- **What it does:** holds a live 6.35 mm copper tube in an earthed sleeve, with air above and ultra-high vacuum below. 8 kV peak at 450 kHz.
- **Datum:** the top edge of the sleeve's neck. The neck is bored 11.32 mm and runs 3.2 mm down. Above it the sleeve opens to 14.27 mm at 6.5 mm up.
- **Vacuum side:** an earthed cup surrounds the insulator down to its rim, 13.2 mm below the datum. The tube needs screening from it.
- **Top:** a live metal cap, 12.5 mm long, with a skirt bored 11.32 mm. It needs a land 4.9 mm long. The cap may start no higher than 47 mm.
- **Neighbour:** a parallel lead 20 mm away has a live cap from 20 to 32.5 mm up. Level caps would be only 7 mm apart.
- **Tube:** it must grow freely, and the space round it must vent to the vacuum.
- **Loads:** 100 N sideways at the cap's far end; 200 N downward.
- **Heat:** brazing at 820 °C, bakes at 450 °C.
- **Yearly need:** 500.

The neighbouring cap sets the length. I leave 40 mm bare above the sleeve, so this lead's cap starts 7.5 mm beyond the end of the other. Below the datum the nose runs 14.2 mm, 1 mm past the cup's rim, and screens the tube.

Alumina bears the heat and the voltage. The tube is extruded, fired and diamond-ground, since fired size scatters too much for a braze gap of 0.04 mm a side. Both seal bands are ground to 11.2 mm and metallised.

The 7.6 mm bore leaves 0.625 mm round the copper for growth and venting. That makes the wall 1.8 mm at the bands, where the sideways load causes 100 × 52.5/109 = 48 MPa, far below alumina's strength of about 300.

The body is 11.8 mm across. It stays slim until it is clear of the sleeve's mouth, then widens over a 2 mm taper, which avoids a notch. At the top a small shoulder carries the cap's filler ring. Ends are chamfered 0.2 mm against chipping.

The part in CadQuery (millimetres):

```python
"""Long insulator."""

import cadquery as cq

CUP_DEPTH = 15.2
FLOOR = 4
BACK_Z = CUP_DEPTH + FLOOR
SEAT_L = 2
SEAT_Z = BACK_Z - SEAT_L
BODY_D = 11.8
SEAL_D = 11.2  # the nose, and the bands under sleeve and cap
CERAMIC_BORE = 7.6  # lets the tube grow freely, and vents the cap to the vacuum
NOSE_OUT = 1  # beyond the rim
BARE_LONG = 40
WAIST_L = 7  # slim until it is clear of the sleeve's mouth
TAPER_L = 2  # up to the body without a notch
BAND_L = 4.9  # its end stops the cap
CERAMIC_EDGE = 0.2
CONE_L = 4
SEAL_Z = SEAT_Z - CONE_L  # from the rim to where the bare ceramic begins in air
NOSE_L = NOSE_OUT + SEAL_Z
bare_l = BARE_LONG

ceramic = (
    cq.Workplane("XZ")
    .polyline([
        (CERAMIC_BORE / 2, -NOSE_L),
        (SEAL_D / 2 - CERAMIC_EDGE, -NOSE_L),
        (SEAL_D / 2, -NOSE_L + CERAMIC_EDGE),
        (SEAL_D / 2, WAIST_L),
        (BODY_D / 2, WAIST_L + TAPER_L),
        (BODY_D / 2, bare_l),
        (SEAL_D / 2, bare_l),
        (SEAL_D / 2, bare_l + BAND_L - CERAMIC_EDGE),
        (SEAL_D / 2 - CERAMIC_EDGE, bare_l + BAND_L),
        (CERAMIC_BORE / 2, bare_l + BAND_L),
    ])
    .close()
    .revolve(360, (0, 0, 0), (0, 1, 0))
)

result = ceramic
```
